A servo rocks the forearm of a small robot through this lever and a push rod. Measure from the servo's axis, with y along it, growing away from the servo; y = 0 is the arm's centre plane.

The servo horn is 1.5 mm thick and 16 mm long, 5.4 mm wide at the root and 3.2 at the tip, with a 7.2 mm hub. Its face away from the servo lies at y = −13. It takes 1.4 × 5 mm screws at 6 and 12 mm from the axis. Its M2 centre screw, head 3.8 mm across, can only be put in from the arm's side. The servo's collar ends at y = −17.2.

A 4 mm brass tube on the axis, free to turn in its bores, comes as far as y = −11.4 and should carry the side load. The main arm's foot is at y = −6.9 round the tube, and other parts of the arm, from 5.5 mm off the axis, come out to −9.1.

The rod's M3 pivot is 35 mm out. The rod's eye has its face at y = −8.1, and a rib beyond the eye stands out to −9.1.

Stall torque is 0.18 N m; at the worst rod angle that puts about 13 N on the pivot. Yearly need: 150.

I make the crank a flat PLA bar, 5 mm thick, with round ends of 7 and 5.3 mm radius. It is printed with its servo side on the bed.

The horn drops into a pocket 1.6 mm deep, with 0.15 mm of play all round. The two small screws have no play, so they take the torque: at stall 6 N on the inner and 12 N on the outer (6 × 6 + 12 × 12 = 180 N mm), which is little for them. If they work loose, the pocket walls still drive the crank. The web behind the pocket is 3.4 mm.

That web is too short a bearing on the tube. A hub 2.4 mm high on the arm's side lengthens it, and behind its lead-in the crank then bears on 3.8 mm of tube, from y = −7.6 to −11.4. The bore is reamed to 4.03 mm, which also lets the 3.8 mm head of the centre screw through to the horn.

At the rod end a boss 1.4 mm high meets the eye with 0.1 mm of play. It holds the bar 0.5 mm clear of the rod's rib. The pivot hole is drilled to 3.1 mm. The servo side also has a shallow recessed panel.

The part in build123d (millimetres):

```python
"""Crank. The servo's axis is the z axis, and the rod's pivot lies on +x. z = 0 is the bar's face on the arm's side, at the brief's y = -9.6; z grows toward the servo, against that y."""

import math
from build123d import *

CRANK_L = 35  # from the servo's axis to the rod's pivot
LEVER_PILOT = 1.1
PIVOT_HOLE = 3.1
LEAD_IN = 0.4  # chamfer at the mouths of bores, seats and forks
LAYER = 0.2  # of the print
PLAY = 0.1  # left along a pivot, beside each boss or washer that lies between two links
BOSS_H = 0.5
GAP = BOSS_H + PLAY
TUBE_HOLE = 4.03
HORN_TOP = 15
HORN_HUB_D, HORN_ROOT_W, HORN_TIP_W, HORN_REACH = 7.2, 5.4, 3.2, 16
HORN_HOLES = (6, 8, 10, 12, 14)
HORN_SCREWED = (HORN_HOLES[0], HORN_HOLES[-2])  # the two holes by which the horn is screwed to the crank
HORN_PLAY = 0.15  # of a pocket, round its horn
TOWER_L = 56
EAR_Y = TOWER_L / 2  # from the brief's y = 0 to the outer face of the servo's ears
HORN_Y = EAR_Y - HORN_TOP
FOREARM_T, FOREARM_Y = 5, -1  # across the arm
PANEL_DEPTH = 1.2
LINK_T = 4
CRANK_T, CRANK_HUB_R, CRANK_EYE_R = 5, 7, 5.3
CRANK_PANEL_FROM, CRANK_PANEL_W, CRANK_LAND_R = 19, 7, 5
CRANK_BOSS_R, CRANK_HUB_H, CRANK_PIN_H = 4.5, 2.4, 1.4  # on the arm's side: a longer bore for the tube, and room for the rod's rib
FOREARM_NEAR = FOREARM_Y - FOREARM_T / 2
FORK_NEAR = FOREARM_NEAR - GAP
CRANK_FAR = FORK_NEAR - LINK_T - PLAY - CRANK_PIN_H
CRANK_WEB = CRANK_FAR + HORN_Y
DOWN = (Align.CENTER, Align.CENTER, Align.MAX)
UP = (Align.CENTER, Align.CENTER, Align.MIN)


def polar(length, angle, start=(0, 0)):
    return (start[0] + length * math.cos(math.radians(angle)), start[1] + length * math.sin(math.radians(angle)))


def tapered(a, ra, b, rb):
    """Two round ends with straight flanks."""
    along = math.degrees(math.atan2(b[1] - a[1], b[0] - a[0]))
    off = math.degrees(math.acos((ra - rb) / math.dist(a, b)))
    with BuildSketch() as bar:
        with BuildLine():
            ThreePointArc(polar(ra, along + off, a), polar(-ra, along, a), polar(ra, along - off, a))
            Line(polar(ra, along - off, a), polar(rb, along - off, b))
            ThreePointArc(polar(rb, along - off, b), polar(rb, along, b), polar(rb, along + off, b))
            Line(polar(rb, along + off, b), polar(ra, along + off, a))
        make_face()
    return bar.sketch


def horn_outline(arms, play=0.0):
    """A servo horn seen along its shaft, first arm on +x."""
    with BuildSketch() as horn:
        Circle(HORN_HUB_D / 2 + play)
        for k in range(arms):
            add(tapered((0, 0), HORN_ROOT_W / 2 + play, polar(HORN_REACH - HORN_TIP_W / 2, 180 * k), HORN_TIP_W / 2 + play))
    return horn.sketch


def bore(d, length):
    """A through hole from z = 0 up, with a lead-in at both ends."""
    with BuildPart() as hole:
        with BuildSketch(Plane.XZ):
            Polygon((0, 0), (d / 2 + LEAD_IN, 0), (d / 2, LEAD_IN), (d / 2, length - LEAD_IN), (d / 2 + LEAD_IN, length), (0, length), align=None)
        revolve(axis=Axis.Z)
    return hole.part


def horn_pocket(arms, depth):
    """From z = 0 up, with a lead-in."""
    with BuildPart() as pocket:
        extrude(horn_outline(arms, HORN_PLAY), amount=depth, dir=(0, 0, 1))
        with BuildSketch():
            add(horn_outline(arms, HORN_PLAY + LEAD_IN))
        extrude(amount=LEAD_IN + 0.1, taper=45)
    return pocket.part


def bridge_steps(span, d):
    """Two layers above z = 0 that let a hole of d print over a pocket: a slot across the pocket's span (along y), then a square."""
    with BuildPart() as steps:
        Box(d, span, LAYER, align=UP)
        Box(d, d, 2 * LAYER, align=UP)
    return steps.part


with BuildPart() as crank:
    extrude(tapered((0, 0), CRANK_HUB_R, (CRANK_L, 0), CRANK_EYE_R), amount=CRANK_T, dir=(0, 0, 1))
    with BuildSketch(Plane.XY.offset(CRANK_T)):
        with Locations((CRANK_PANEL_FROM, 0)):
            RectangleRounded(CRANK_L - CRANK_PANEL_FROM, CRANK_PANEL_W, 1, align=(Align.MIN, Align.CENTER))
        with Locations((CRANK_L, 0)):
            Circle(CRANK_LAND_R, mode=Mode.SUBTRACT)
    extrude(amount=-PANEL_DEPTH, mode=Mode.SUBTRACT)
    # Hub and pin boss
    Cylinder(CRANK_BOSS_R, CRANK_HUB_H, align=DOWN)
    with Locations((CRANK_L, 0)):
        Cylinder(CRANK_BOSS_R, CRANK_PIN_H, align=DOWN)
    chamfer(crank.edges().filter_by(lambda e: e.geom_type == GeomType.CIRCLE and e.center().Z < -LEAD_IN), LEAD_IN)
    # Pocket and pilots for the elbow servo's horn; its centre screw goes in through the bore
    with Locations((0, 0, CRANK_T)):
        add(horn_pocket(1, CRANK_T - CRANK_WEB), rotation=(180, 0, 0), mode=Mode.SUBTRACT)
    with Locations(*[(r, 0) for r in HORN_SCREWED]):
        Hole(LEVER_PILOT / 2)
    with Locations((0, 0, -CRANK_HUB_H)):
        add(bore(TUBE_HOLE, CRANK_HUB_H + CRANK_T), mode=Mode.SUBTRACT)
    with Locations((0, 0, CRANK_WEB)):
        add(bridge_steps(HORN_HUB_D + 2 * HORN_PLAY, TUBE_HOLE + LAYER), rotation=(180, 0, 0), mode=Mode.SUBTRACT)
    with Locations((CRANK_L, 0, -CRANK_PIN_H)):
        add(bore(PIVOT_HOLE, CRANK_PIN_H + CRANK_T), mode=Mode.SUBTRACT)

result = crank.part
```
